The case wanted here holds the motor and gears of a small toy robot and is the bearing for a wheel turret below it. With the turret's axis and the floor as datum, the turret's pivot, 6 mm thick at its foot at 22.7 high and 5.8 at its top at 33.5, presses up with 32 N, through a shoulder 8.2 mm across at its foot, when a child leans on the toy, and its collar, 23 mm in radius, has 1.2 mm of room to tip; supports stand 28.7 high at (±28.5, 0), for 2.6 mm screws, and at (0, 27.5). Two 2 x 20 mm gear pins stand at (-7.5, 10) and (-13.5, 18) from 31 high, with gears whose lower ends run at 36.8 and 41; the motor, 20 across, 15 over its flats and 25 long, lies along x from 1.5 with its axis at y = 18, 48.3 high, where a lid closes the case with 2.2 mm screws at (16.2, -7.5), (-27.7, 21) and (14, 32.8), and 100,000 sets are made a year.

I start with the bush, because a loose turret would rub. It runs from 22.7 to 34 high, above and below the floor, with a bore that is 6.15 mm at the foot and narrows with the pivot. With 0.15 mm of play over the pivot's 10.8 mm, the turret tips 0.8 degrees at most, and its collar moves 0.3 mm of the 1.2 it has. The bush's lower end takes the upward thrust.

Each screwed foot carries 16 N, at most 15 mm outside the wall, so up to 240 N·mm. A gusset 6.6 mm high on the foot keeps that under 10 MPa.

The case is moulded in ABS and splits at the motor's axis, so the motor drops into half-round seats and cradle ribs. The gear pins are pressed into posts whose tops are thrust faces for the gears. Their holes are only 0.03 mm under size, since ABS cracks under a lasting stretch. The inside corners of floor, walls and posts have coves, and the screw ears are cored from below. The corners where the feet and gussets meet each other and the wall are still sharp as drawn, just where the feet's load bends them; they need a radius of 0.5 mm before the mould is cut.

The model, in CadQuery:

```python
"""Gearbox."""

from math import atan2, cos, radians, sin, tan
import cadquery as cq

WALL = 1.5
RIB_DRAFT = 0.6
COVE = 0.7
CLEAR = 2.9
SMALL_PILOT = 1.75
SMALL_BOSS = 4.6
GUSSET_HIGH = 7
SHAFT_D = 2
SEAT_LEAD = 0.15
RUNNING_PLAY = 0.15
PIVOT_R = 3
PIVOT_LOW = 22.7
BUSH_TOP = 34
BUSH_WALL = 1.3
MIDDLE_AT, CROWN_AT = (-7.5, 10), (-13.5, 18)
HUB_Z = BUSH_TOP + 0.1
HUB_HIGH = 3
OUTPUT_Z = HUB_Z + HUB_HIGH
MIDDLE_Z = 41.3
CROWN_Z = 44.2
CROWN_DISC = 1.35
CROWN_DROP = 2.75
MIDDLE_FOOT = OUTPUT_Z - 0.3
CROWN_FOOT = MIDDLE_Z - 0.3
THRUST_D = 3.6
THRUST_GAP = 0.02
PIN_LOW = 31
PIN_BORE = SHAFT_D - 0.03
MOTOR_X = 1.5
MOTOR_FLATS = 15
MOTOR_LENGTH = 25
MOTOR_Z = CROWN_Z + CROWN_DISC + CROWN_DROP
CASE = ((-8, -11.2), (12, -11.2), (12, 7.4), (26.7, 7.4), (26.7, 28.6), (-23.5, 28.6), (-23.5, 8))
CASE_LOW = 28.7
CASE_FLOOR = 1.8
CASE_CORNER = 9.5
CASE_FOOT_X = 28.5
CASE_SCREWS = ((16.2, -7.5, 180), (-27.7, 21, 0), (14, 32.8, -90))  # x, y, and the way to the wall


def inset(outline, by):
    """The outline moved inward."""
    corners, moved = list(outline), []
    for a, b, c in zip(corners[-1:] + corners, corners, corners[1:] + corners[:1]):
        p, q = atan2(b[1] - a[1], b[0] - a[0]), atan2(c[1] - b[1], c[0] - b[0])
        mitre = by / (1 + cos(p - q))
        moved.append((b[0] - mitre * (sin(p) + sin(q)), b[1] + mitre * (cos(p) + cos(q))))
    return moved


def level(edge, z):
    """Whether an edge lies flat at height z."""
    return all(abs(edge.positionAt(t).z - z) < 1e-3 for t in (0, 0.5, 1))


def inside_corners(part):
    """The edges at which two faces of a part meet in a notch."""
    body = part.solids().val()

    def notch(edge):
        middle = edge.positionAt(0.5)
        faces = edge.ancestors(body, "Face").Faces()
        a, b = (face.normalAt(middle).normalized() for face in (faces[0], faces[-1]))
        return a.dot(b) < 0.7 and body.isInside(middle + (a - b) * 0.03)

    return part.edges().filter(notch)


def upright(edge):
    """Whether an edge runs along the pull."""
    return abs(edge.tangentAt(0.5).z) > 0.99


def post(x, y, tip, root, d, lean=RIB_DRAFT):
    """A round post or hole, d across at its tip and wider toward its root."""
    at, way, high = cq.Vector(x, y, tip), cq.Vector(0, 0, root - tip), abs(root - tip)
    if lean:
        return cq.Solid.makeCone(d / 2, d / 2 + high * tan(radians(lean)), high, at, way)
    return cq.Solid.makeCylinder(d / 2, high, at, way)


def pin(x, y, start, end, d):
    return post(x, y, start, end, d, 0)


def rib(x0, x1, y0, y1, tip, root, corner=0.0):
    """A rib of these sizes at its tip, and wider toward its root."""
    high = tip - root
    spread = high * tan(radians(RIB_DRAFT))
    plan = cq.Sketch().rect(x1 - x0 + 2 * spread, y1 - y0 + 2 * spread)
    if corner:
        plan = plan.vertices().fillet(corner + spread).reset()
    return (
        cq.Workplane("XY")
        .placeSketch(plan)
        .extrude(high, taper=RIB_DRAFT)
        .translate(((x0 + x1) / 2, (y0 + y1) / 2, root))
    )


def pilot(x, y, mouth, end, d):
    """The drafted hole for a tapping screw; it has the diameter d where the thread grips."""
    return post(x, y, end, mouth, d - 2 * (abs(end - mouth) - 3) * tan(radians(RIB_DRAFT)))


def lead_in(z, way, d, size=0.3, at=(0, 0)):
    """The chamfer at the mouth of a bore; way points into it."""
    return cq.Solid.makeCone(d / 2 + size, d / 2 - 0.1, size + 0.1, cq.Vector(*at, z), cq.Vector(0, 0, way))


CASE_FEET = ((CASE_FOOT_X, 0), (-CASE_FOOT_X, 0))
MOTOR_Y, FLOOR_TOP, LID_TIP = CROWN_AT[1], CASE_LOW + CASE_FLOOR, 0.8
CRADLE_X = (MOTOR_X + 12.5, MOTOR_X + 19.5)


def case_wall(grow, start, end):
    """The gearbox's outline, moved out by grow at its wide end, start, and narrowing to end."""
    corners = inset(CASE, -grow)
    plan = (
        cq.Sketch()
        .polygon(corners + corners[:1])
        .vertices("<X or <Y")
        .fillet(CASE_CORNER + grow)
        .reset()
        .vertices(">X")
        .fillet(1 + grow)
        .reset()
        .vertices(cq.selectors.NearestToPointSelector((*CASE[2], 0)))
        .fillet(COVE + WALL + 0.2 - grow)
        .reset()
    )
    return cq.Workplane("XY").placeSketch(plan).extrude(end - start, taper=RIB_DRAFT).translate((0, 0, start))


def ear_of(x, y, way, root, tip, d):
    """A boss that is tied to the gearbox's wall."""
    return rib(-d / 2, 5.2, -d / 2, d / 2, tip, root, 2).rotate((0, 0, 0), (0, 0, 1), way).translate((x, y, 0))


def motor_seats():
    """Half-round seats for the motor's nose and its end cap."""
    return [
        cq.Solid.makeCylinder(r, length, cq.Vector(x, MOTOR_Y, MOTOR_Z), cq.Vector(1, 0, 0))
        for r, length, x in ((3.02, 3, MOTOR_X - 2.5), (5.05, 5, MOTOR_X + MOTOR_LENGTH - 1))
    ]


def case_pockets():
    """What is formed from below: the hollows of the ears, and the bush's bore, which tapers like the pivot."""
    bore_d = 2 * PIVOT_R + RUNNING_PLAY
    return [
        *(post(x, y, MOTOR_Z - 8.4, CASE_LOW, 2.3) for x, y, _ in CASE_SCREWS),
        post(0, 0, PIVOT_LOW, BUSH_TOP, bore_d, -RIB_DRAFT),
        lead_in(PIVOT_LOW, 1, bore_d, 0.2),
    ]


slope = (MOTOR_Z - CASE_LOW) * tan(radians(RIB_DRAFT))
case = case_wall(WALL + slope, CASE_LOW, MOTOR_Z)
for x, y, way in CASE_SCREWS:
    case = case.union(ear_of(x, y, way, CASE_LOW, MOTOR_Z, SMALL_BOSS))
case = inside_corners(case).fillet(COVE)
case = case.union(
    cq.Workplane("XY", origin=(0, 0, CASE_LOW)).slot2D(2 * CASE_FOOT_X + 8, 8).extrude(CASE_FLOOR + 0.4)
)
case = case.union(rib(3.5 - CASE_FOOT_X, CASE_FOOT_X - 3.5, -0.7, 0.7, FLOOR_TOP + GUSSET_HIGH, FLOOR_TOP))
for x, y, _ in CASE_SCREWS:
    case = case.union(pin(x, y, MOTOR_Z, MOTOR_Z + LID_TIP, SMALL_BOSS - 1))
case = case.cut(case_wall((MOTOR_Z - FLOOR_TOP) * tan(radians(RIB_DRAFT)) - 0.1, MOTOR_Z, FLOOR_TOP))

# The bush for the turret, above and below the floor; the posts of the gear pins, each with a thrust face; the motor's cradle
for end, root in ((BUSH_TOP, FLOOR_TOP), (PIVOT_LOW, CASE_LOW)):
    case = case.union(post(0, 0, end, root, 2 * (PIVOT_R + BUSH_WALL) + RUNNING_PLAY))
for (x, y), foot in ((MIDDLE_AT, MIDDLE_FOOT), (CROWN_AT, CROWN_FOOT)):
    case = (
        case.union(post(x, y, foot - 0.6, FLOOR_TOP, SMALL_BOSS))
        .union(pin(x, y, foot - 0.6, foot - THRUST_GAP, THRUST_D))
        .cut(pin(x, y, PIN_LOW, foot, PIN_BORE))
        .cut(lead_in(foot, -1, PIN_BORE, SEAT_LEAD, (x, y)))
    )
case = case.union(rib(MOTOR_X - 1.4, MOTOR_X - 0.1, MOTOR_Y - 4.4, CASE[4][1] + 0.5, MOTOR_Z, FLOOR_TOP))
for x in CRADLE_X:
    case = case.union(
        rib(x - 0.5, x + 0.5, CASE[3][1] - 0.5, CASE[4][1] + 0.5, MOTOR_Z - MOTOR_FLATS / 2, FLOOR_TOP)
    )
case = (
    inside_corners(case)
    .filter(
        lambda edge: level(edge, FLOOR_TOP)
        or level(edge, CASE_LOW)
        or (upright(edge) and edge.Length() > GUSSET_HIGH + 3)
    )
    .fillet(COVE)
)

for tool in (
    *motor_seats(),
    *(pilot(x, y, MOTOR_Z + LID_TIP, MOTOR_Z - 7, SMALL_PILOT) for x, y, _ in CASE_SCREWS),
    *case_pockets(),
    *(pin(x, y, CASE_LOW, MOTOR_Z, CLEAR) for x, y in CASE_FEET),
):
    case = case.cut(tool)

result = case
```
